Design the intermediate gear that carries drive from a wheel to a scrubbing brush in a pool robot. It runs in open, gritty, chlorinated water without grease. Axial positions in mm from the seat on the chassis, outward.

- Runs on a fixed stainless sleeve, 12 across, from 0 to 8.3. A washer of 18 across closes the space at 8.6.
- Driving gear: 34 teeth, module 1.5, 20°, centre 43.5 away, face from 1.3 to 9.3.
- Driven gear: 16 teeth, same module, centre 30 away, face from 0.3 to 8.3.
- The driving gear turns at 22.5 rpm.
- Tooth force: about 25 N in use. When the brush jams, the wheel's 4.5 N m at the motor's current limit gives 4.5 / 0.0255 = 176 N.
- Two in each robot: 60,000 a year.

The two centre distances fix the pitch radius: 43.5 − 25.5 = 18 mm, so 24 teeth. It turns at 22.5 × 34 / 24 = 32 rpm.

Acetal runs wet on stainless steel without grease, and moulding gives teeth and bore in one shot. The gear is 8 mm wide, which leaves 0.6 mm of end play under the washer. It overlaps the driving gear by 7 mm. A jam decides the shape of the roots there. Flanks that run straight down into sharp corners would leave a root only 2.48 mm thick, 3.1 mm below a load at the tip: 6 × 176 × 3.1 / (7 × 2.48²) = 76 MPa, over acetal's yield of about 65 MPa even before the corners' notch effect. So each root is a single arc of 0.93 mm radius, from flank to flank. The weakest section is then 2.65 mm thick, 2.57 mm below the load: 6 × 176 × 2.57 / (7 × 2.65²) = 55 MPa, acceptable for a rare stall, but with little to spare. The arc's own notch effect, about 1.4, is made up for by the next pair of teeth, which shares a load at the tip. The mating gears' tips stay 0.38 mm clear of the arc's bottom.

The bore starts at 12.2 mm, 0.2 mm over the sleeve, so that swelling and fine grit don't seize it, and widens slightly with the draft. Each tooth is 0.13 mm thinner than nominal for play in the mesh. A ring-shaped hollow leaves a web of 2.6 mm and a rim of 2.5 mm under the teeth. Even walls shrink evenly and keep the gear round.

The model, in CadQuery:

```python
"""Idler. Its origin is the middle of its inner face, drawn 0.3 outward of the seat on the chassis; z points outward."""

import math
import cadquery as cq

FINE = 0.6  # draft of the bore, in degrees
STUB_D = 12
BRUSH_MODULE = 1.5
IDLER_TEETH = 24
GEAR_WIDE = 8
BACKLASH = 0.17


def lean(length, degrees=FINE):
    return length * math.tan(math.radians(degrees))


def revolved(points):
    """Points (r, z) revolved about z."""
    return cq.Workplane("XZ").polyline(points).close().revolve(360, (0, 0, 0), (0, 1, 0))


def gear(module, teeth):
    """The outline of a 20 degree involute wheel with a tooth on +x."""
    pitch, pressure = module * teeth / 2, math.radians(20)
    base = pitch * math.cos(pressure)
    root, tip = pitch - 1.25 * module, pitch + module
    involute = lambda a: math.tan(a) - a
    thick = math.pi * module / 4 - BACKLASH * module / 4
    half = lambda r: thick / pitch + involute(pressure) - involute(math.acos(min(base / r, 1)))
    at = lambda r, a: (r * math.cos(a), r * math.sin(a))
    start, step = max(root, base), 2 * math.pi / teeth
    middle = (start + tip) / 2
    outline = cq.Workplane("XY").moveTo(*at(start, -half(start)))
    for a in (k * step for k in range(teeth)):
        outline = (
            outline.threePointArc(at(middle, a - half(middle)), at(tip, a - half(tip)))
            .lineTo(*at(tip, a + half(tip)))
            .threePointArc(at(middle, a + half(middle)), at(start, a + half(start)))
            .threePointArc(at(root, a + step / 2), at(start, a + step - half(start)))  # a round root, from flank to flank: sharp corners would yield in a jam
        )
    return outline.close()


bore = STUB_D / 2 + 0.1
result = (
    gear(BRUSH_MODULE, IDLER_TEETH)
    .extrude(GEAR_WIDE)
    .cut(revolved([(8.7, GEAR_WIDE), (13.6, GEAR_WIDE), (13.5, 2.6), (8.8, 2.6)]))
    .cut(revolved([(0, 0), (bore + 0.5, 0), (bore, 0.5), (bore + lean(GEAR_WIDE - 0.5), GEAR_WIDE), (0, GEAR_WIDE)]))
)
```
